Below a grinder's moving head hangs a cloth curtain, 1 mm thick, that keeps grit off the column's ways. Its straight upper edge is 276 mm wide and must be kept straight along its whole width, yet the head offers only a flat vertical face 224 mm wide and 76 mm high, centred behind it. The cloth weighs little but is tugged when people clean; it is replaced when worn, with the head in place. One part per machine, 120 machines a year, has to do the holding.

The cloth is wider than the face that carries it, by 26 mm on each side. Screws and washers alone would let the edge pucker between them. A stiff bar over the full width clamps the cloth where there is iron behind, and keeps its edge from folding forward where there is none.

The bar is 284 x 20 mm, 4 mm longer than the cloth at each end, and laser-cut from 3.04 mm S235 steel. Three M5 screws go through bar and cloth into the head, one in the middle and one 95 mm to each side. The outer ones stay 17 mm inside the face's edges. The free ends beyond them are 47 mm long, short enough to stay straight under a tug.

Corners are rounded by 2 mm to spare cloth and hands, and the bar is painted. Three screws from the front free the curtain. The spindle's bellows hang 88 mm in front of the middle one's head, so that one takes a bit ratchet or an angled screwdriver.

The part in CadQuery (millimetres):

```python
"""Curtain bar.

The origin is the main spindle's axis at the underside of the head's housing; y runs back toward the column, z up.
The head's flat face stands at y = SLIDE_FRONT, and the bar's middle at z = CURTAIN_Z.
"""

import cadquery as cq

CLOTH = 1.0
SLIDE_FRONT = 200
CURTAIN_Z, CURTAIN_HALF = -85, 138
CLEARANCE = 5.5  # through holes for M5 screws

result = (
    cq.Workplane("XZ", origin=(0, SLIDE_FRONT - CLOTH - 3.04, CURTAIN_Z))
    .rect(2 * (CURTAIN_HALF + 4), 20)
    .extrude(-3.04)
    .edges("|Y")
    .fillet(2)
    .pushPoints([(x, 0) for x in (-95, 0, 95)])
    .hole(CLEARANCE)
)
```
